Two spherical bearings carry a prosthetic knee on one axle, and something has to hold their inner rings apart while end screws nip the whole row.

- The facing sides of the rings are 28 mm apart.
- Each ring's side face runs from 10 to 13.2 mm in diameter.
- The axle between them measures 9.99 mm and is pushed in last, from one side.
- The knee head swings round this part through 118 degrees; its bore is 15 mm, and it mustn't touch. A threaded stud, screwed into the head, breaks into that bore and swings with it; its flat end lies 6.4 mm from the axle's centre line, and mustn't touch either.
- The end screws press the row together with about 5 kN.
- Low mass is welcome. The yearly need is 1,200.

This is a plain tube whose length does the work: 28 mm, faced square, so that the screws clamp the rings and don't load the bearings' sliding faces.

The outside is 12 mm. That stays within the ring's 13.2 mm face and leaves 1.5 mm to the head's bore, but only 6.4 - 6 = 0.4 mm to the end of the stud, so the tube can't grow to fill the ring's face. The bore is 10.1 mm, so the axle passes freely. The tube can sit 0.055 mm off centre on it, and still clears the stud. The section is 0.785 x (12² - 10.1²) = 33 mm², and 5 kN make 152 MPa. Aluminium 7075-T6 yields near 500 MPa, so steel would only add mass. It is turned and parted off from bar in one chucking.

The model, in FreeCAD:

```python
"""Axle spacer."""

import FreeCAD as App
import Part
from FreeCAD import Vector

GE_OUTER = 6
GE_INNER = 9
GE_SEAT = 15.5
SPACER_D, SPACER_BORE, SPACER_LENGTH = 12, 10.1, 2 * GE_SEAT + GE_OUTER - GE_INNER  # the end screws nip cheeks, shims and inner rings against it

base = Vector(0, 0, -SPACER_LENGTH / 2)
spacer = Part.makeCylinder(SPACER_D / 2, SPACER_LENGTH, base).cut(
    Part.makeCylinder(SPACER_BORE / 2, SPACER_LENGTH, base)
)

result = spacer
Part.show(result)
```
